Two frames of a hand clamp rock on this pivot each time a mould is opened or shut. Its datum is the upper face of the top web. The outer frame has two 3 mm webs, at depths of 0 to 3 mm and 29 to 32 mm, with holes of 10 mm in the upper and 8 mm in the lower. The inner frame's two 3 mm webs lie just inside them with 0.15 mm of play, and both have 10 mm holes. The pivot must hold the stack together for good without pinching it. Closing the clamp loads it with 4.5 kN across its axis, shared equally between the upper and lower pairs of webs. It works outdoors, and 1,000 are needed a year.

A plain rivet would draw the webs together as its end is spread, and lock the hinge. This one has a shoulder. The 9.95 mm body is 29 mm long and lands on the lower web, so the spreading force goes into that web alone and the inner frame keeps its play.

A 7.9 mm tenon passes through the lower web and is spread to a head 12.8 mm across and 3.2 mm high. The upper head is 14 mm across and 2.5 mm high, with a rounded edge.

The tenon is the weakest section: half the load gives 2,250 / 49 = 46 MPa of shear. That is low enough for C10C, a soft cold-heading steel that spreads without cracking. The rivet is turned, with small lead-in chamfers for assembly, and zinc plated.

The part in OpenSCAD (millimetres):

```openscad
// Main rivet.

$fn = 96;

WEB_T = 3;
WEB_GAP = 26;
RIVET_HEAD_D = 14;
RIVET_HEAD_H = 2.5;
RIVET_HEAD_R = 1.5;
MAIN_D = 10;
MAIN_TENON_D = 8;
PIVOT_PLAY = 0.05;
TENON_PLAY = 0.1;
// a rivet's closing head, in tenon diameters
UPSET_D = 1.6;
UPSET_H = 0.4;
LEAD_IN = 0.3;
upset = true;
hole = MAIN_D;
tenon_hole = MAIN_TENON_D;

tenon = tenon_hole - TENON_PLAY;
spread = UPSET_D * tenon_hole;
stack = 2 * WEB_T + WEB_GAP;
d = upset ? spread : tenon;

shank_r = (hole - PIVOT_PLAY) / 2;
shank_end = -(stack - WEB_T);
rivet_end = -stack - UPSET_H * tenon_hole * pow(spread / d, 2);

// half section, from the axis outwards
head = concat(
    [[RIVET_HEAD_D / 2, 0]],
    [for (i = [0 : $fn / 4])
        let (a = i * 360 / $fn)
        [RIVET_HEAD_D / 2 - RIVET_HEAD_R + RIVET_HEAD_R * cos(a),
         RIVET_HEAD_H - RIVET_HEAD_R + RIVET_HEAD_R * sin(a)]],
    [[0, RIVET_HEAD_H]]
);
shank = [
    [shank_r - LEAD_IN, shank_end],
    [shank_r, shank_end + LEAD_IN],
    [shank_r, 0]
];
tenon_pin = [
    [tenon / 2, -stack],
    [tenon / 2, shank_end]
];
closing_head = [
    [0, rivet_end],
    [d / 2 - LEAD_IN, rivet_end],
    [d / 2, rivet_end + LEAD_IN],
    [d / 2, -stack]
];

rotate_extrude()
    polygon(concat(closing_head, tenon_pin, shank, head));
```
